- Closes the back of a patrol robot and carries its charging bars and rear sensors.
- Datum: floor under the robot's middle; x rearward, y sideways, z up, in mm.
- Sides: neighbouring shells start at y ±218.
- Frame: standard angle brackets with 24 × 26 legs that lean 8°: at y ±110 from z 280 up, at y ±150 from z 159 down.
- Deck: screw lugs with faces at x 323, y ±209, z 368; its back edge comes down to z 414.5.
- Charging bars: two, 130 × 16 × 3, at z 172 and 228, backs at x 368; 6 mm sleeves pass through, 100 apart.
- Hatch: a 165 × 88 lid around z 311, over switches.
- Ultrasonic sensors: 22 across at y ±149, z 208, looking straight back.
- Drop sensors: beams pass under it up to z 115, within y ±45.
- Bumper: its bar's top lies at z 91.
- Rain, sun and knocks; the power units behind are sealed themselves.
- Yearly need: 2,400.

This is a large, thin skin with shallow pockets, all open to the rear. A 3 mm ABS sheet formed over a one-sided tool gives that shape, and at 2,400 a year it avoids the cost of a large injection mould. Openings are routed and holes drilled afterwards. Grey paint then keeps the sun off the ABS, which would turn brittle if left bare.

The face leans in 8° above and below the middle, which fits the brackets' legs. Between z 175 and 225 it stands upright, so the ultrasonic sensors look level. A slight bow across the width stiffens it.

A pocket with its floor at x 368 sets the charging bars back into the skin; 6.5 mm holes pass their sleeves. A second pocket, 4.6 mm deep, takes the hatch around a 129 × 64 mm opening. Pocket sides slope by 30° so that the sheet releases.

The upper corners step forward to x 326, over the deck's lugs. A notch up to z 116 clears the drop sensors' beams by 1 mm, and the lower edge, at z 92, clears the bumper.

The part in CadQuery (millimetres):

```python
"""Rear panel."""

from math import cos, radians, tan
import cadquery as cq

WALL = 3
SEAM = 0.6
LEAN = 8
CREASE_Z = 224
SIDE_RIM_Y = 218
REAR_REACH, REAR_CREASE_Z, REAR_BOW, REAR_LOW_Z, REAR_TOP_Z = 377, 200, 2500, 92, 412
REAR_CORNER = (355, 250, CREASE_Z)
REAR_CORNER_TURN = 14
PILLAR_X, PILLAR_Y, PILLAR_Z, PILLAR_SCREW = 326, 192, 330, (209, 368)
HATCH_W = 165
HATCH_H = 88
HATCH_Z = 311
HATCH_SINK = 4.6
CONTACT_L = 130
CONTACT_W = 16
CONTACT_X = 368
CONTACT_ZS = (172, 228)
CONTACT_PITCH = 100
SONAR_D = 22
REAR_SONAR = (149, 208)
CLEAR = {3: 3.4, 4: 4.5, 5: 5.5, 6: 6.6}
BOTH = (-1, 1)


def slope(angle):
    return tan(radians(angle))


def block(x0, x1, y0, y1, z0, z1):
    return cq.Workplane("XY", origin=(x0, y0, z0)).box(x1 - x0, y1 - y0, z1 - z0, centered=False)


def behind(planes, inset=0):
    """All that lies at least inset behind each of the planes."""
    room = cq.Workplane("XY").box(1300, 1300, 1300)
    for plane in planes:
        room = room.cut(cq.Workplane(plane).workplane(offset=-inset).rect(4000, 4000).extrude(2000))
    return room


def flank(inset, belt):
    """The rear face of the body: bowed in plan, leaning in above and below its crease, which a belt blunts."""
    tip = REAR_BOW - inset / cos(radians(LEAN))
    zs = (0, REAR_CREASE_Z - belt / 2, REAR_CREASE_Z + belt / 2, 600)
    profile = [(tip - abs(z - REAR_CREASE_Z) * slope(LEAN), z) for z in zs]
    plane = cq.Plane(origin=(REAR_REACH - REAR_BOW, 0, 0), xDir=(-1, 0, 0), normal=(0, 1, 0))
    return (
        cq.Workplane(plane)
        .polyline([(0, 0), *profile, (0, 600)])
        .close()
        .revolve(360, (0, 0, 0), (0, 1, 0))
    )


HATCH_SEAT = cq.Workplane(
    cq.Plane(
        origin=(REAR_REACH - (HATCH_Z - REAR_CREASE_Z) * slope(LEAN), 0, HATCH_Z),
        xDir=(0, 1, 0),
        normal=(1, 0, slope(LEAN)),
    )
).workplane(offset=-HATCH_SINK).plane
CONTACT_SEAT = cq.Plane(origin=(CONTACT_X, 0, sum(CONTACT_ZS) / 2), xDir=(0, 1, 0), normal=(1, 0, 0))
REAR_CORNERS = [
    cq.Plane(origin=REAR_CORNER, normal=(1, slope(REAR_CORNER_TURN), way * slope(LEAN))) for way in BOTH
]


def recess(w, h, seat, inset):
    """A shallow pocket with 30 degree sides on a flat seat."""
    sections = []
    for up in (0, 14):
        s = inset * slope(15) + up / slope(30)
        section = cq.Sketch().rect(w + 2 * s, h + 2 * s).vertices().fillet(6 + s)
        sections.append(section.moved(cq.Location(cq.Vector(0, 0, up - inset))))
    return cq.Workplane(seat).placeSketch(*sections).loft(ruled=True)


def rear_form(inset):
    pillar = [
        cq.Plane(origin=(PILLAR_X, PILLAR_Y, PILLAR_Z), normal=(-1, 0, 0)),
        cq.Plane(origin=(PILLAR_X, PILLAR_Y, PILLAR_Z), normal=(-1, -1.2, 0)),
        cq.Plane(origin=(PILLAR_X, PILLAR_Y, PILLAR_Z + 8), normal=(-1, 0, -1.3)),
    ]
    corner_room = behind(REAR_CORNERS, inset)
    pillar_room = behind(pillar, -inset)
    return (
        block(PILLAR_X - 14, 420, -SIDE_RIM_Y - 20, SIDE_RIM_Y + 20, REAR_LOW_Z - 20, REAR_TOP_Z + 20)
        .intersect(flank(inset, 50))
        .intersect(corner_room)
        .intersect(corner_room.mirror("XZ"))
        .cut(pillar_room)
        .cut(pillar_room.mirror("XZ"))
        .cut(recess(HATCH_W + 1, HATCH_H + 1, HATCH_SEAT, inset))
        .cut(recess(CONTACT_L + 6, CONTACT_ZS[1] - CONTACT_ZS[0] + CONTACT_W + 6, CONTACT_SEAT, inset))
    )


def bore(d, points):
    return cq.Workplane("YZ", origin=(300, 0, 0)).pushPoints(points).circle(d / 2).extrude(120)


# The notch for the drop sensors' beams and the opening behind the hatch, seen along x.
notch = (
    cq.Workplane("YZ", origin=(300, 0, 0))
    .polyline([(-125, REAR_LOW_Z - 10), (125, REAR_LOW_Z - 10), (100, 116), (-100, 116)])
    .close()
    .extrude(120)
    .edges("|X and >Z")
    .fillet(8)
)
hatch_opening = (
    cq.Workplane("YZ", origin=(300, 0, HATCH_Z))
    .rect(HATCH_W - 36, HATCH_H - 24)
    .extrude(120)
    .edges("|X")
    .fillet(7)
)

CONTACT_SCREWS = [(side * CONTACT_PITCH / 2, z) for side in BOTH for z in CONTACT_ZS]
CONTACT_HOLE = 6.5

panel = (
    rear_form(0)
    .intersect(block(300, 420, -SIDE_RIM_Y + SEAM, SIDE_RIM_Y - SEAM, REAR_LOW_Z, REAR_TOP_Z))
    .cut(rear_form(WALL))
    .cut(notch)
    .cut(hatch_opening)
    .cut(bore(SONAR_D, [(side * REAR_SONAR[0], REAR_SONAR[1]) for side in BOTH]))
    .cut(bore(CLEAR[4], [(side * PILLAR_SCREW[0], PILLAR_SCREW[1]) for side in BOTH]))
    .cut(bore(CONTACT_HOLE, CONTACT_SCREWS))
)

result = panel
```
